Each side of the robot's forearm has a belt drive that needs covering, and I'd like one part to fit both sides: 120 a year. Lay it out from the bend axis on the forearm's flat side face. The face ends in a 47 mm radius round that axis, is 128 mm high in the middle and runs 330 mm back, narrowing to 110. Pulleys and their screws stand up to 26.2 mm off the face, on the axis and as far as 200 mm back. Motor plates there are 82 mm high. Four posts with M4 threads rise 28 mm from the face, 260 mm back at ±44 mm and 130 mm back at ±48 mm. It has to keep fingers and drips off the belt, weigh little, and come off for each belt change.

An injection mould is hard to pay back at 120 a year, while vacuum forming needs only one simple raised tool. I use ABS, 2.5 mm thick, trimmed and painted.

The shape follows the forearm's outline to within about 1 mm, and stops 9 mm short of the rear. It is the same above and below the centre line, which is what lets one part fit both sides. The walls lean in by 5° and the upper edge is rounded by 8 mm, so the sheet leaves the tool and doesn't tear thin at a corner.

Its ceiling lies 28 mm off the face. It therefore rests on the four posts and clears the pulleys' screws by 1.8 mm. The rim stops 0.3 mm short of the face, so the posts set its height. The four holes are 6.5 mm, for flanged steel sleeves of 6 mm that take the screws' force, since ABS would creep and crack under the heads.

The model, in CadQuery:

```python
"""Forearm cover. The bend axis stands at x = 730, y = 0, and back is toward -x; z = 0 is the forearm's side face."""

import math
import cadquery as cq

FOREARM = 730
SLEEVE = 6


def polar(x, y, radius, angle):
    return x + radius * math.cos(math.radians(angle)), y + radius * math.sin(math.radians(angle))


def wrap(plane, wheels):
    """The outline that a band takes anticlockwise round wheels (x, y, radius)."""
    runs = []
    for (x0, y0, r0), (x1, y1, r1) in zip(wheels, wheels[1:] + wheels[:1]):
        out = math.degrees(math.atan2(y1 - y0, x1 - x0) - math.acos((r0 - r1) / math.hypot(x1 - x0, y1 - y0)))
        runs.append((polar(x0, y0, r0, out), polar(x1, y1, r1, out), out))
    outline = plane.moveTo(*runs[0][0])
    for (_, end, out), (onward, _, next_out), (x, y, r) in zip(runs, runs[1:] + runs[:1], wheels[1:] + wheels[:1]):
        turn = (next_out - out) % 360
        outline = outline.lineTo(*end).threePointArc(polar(x, y, r, out + turn / 2), onward)
    return outline.close()


def grown(wheels, by):
    return [(x, y, r + by) for x, y, r in wheels]


LONG_SPACER = 28
BODY_FRONT_PLAN = ((510, 35, 100), (620, 35, 100), (FOREARM, 0, 48), (620, -35, 100), (510, -35, 100))
COVER_WALL, COVER_DRAFT, COVER_EDGE, COVER_SPACER, COVER_SEAM = 2.5, 5, 8, LONG_SPACER, 0.3
COVER_PLAN = ((424, -41, 15), *((x, z, r - 1) for x, z, r in BODY_FRONT_PLAN), (424, 41, 15))
COVER_SPOTS = ((470, 44), (600, 48), (600, -48), (470, -44))
COVER_HOLE = SLEEVE + 0.5


def forearm_cover_shape(inset):
    plan = grown(COVER_PLAN, -inset / math.cos(math.radians(COVER_DRAFT)))
    return (
        wrap(cq.Workplane("XY", origin=(0, 0, COVER_SEAM)), plan)
        .extrude(COVER_SPACER + COVER_WALL - COVER_SEAM - inset, taper=COVER_DRAFT)
        .faces(">Z")
        .edges()
        .fillet(COVER_EDGE - inset)
    )


cover = (
    forearm_cover_shape(0)
    .cut(forearm_cover_shape(COVER_WALL))
    .faces(">Z")
    .workplane(origin=(0, 0, 0))
    .pushPoints(COVER_SPOTS)
    .hole(COVER_HOLE)
)

result = cover
```
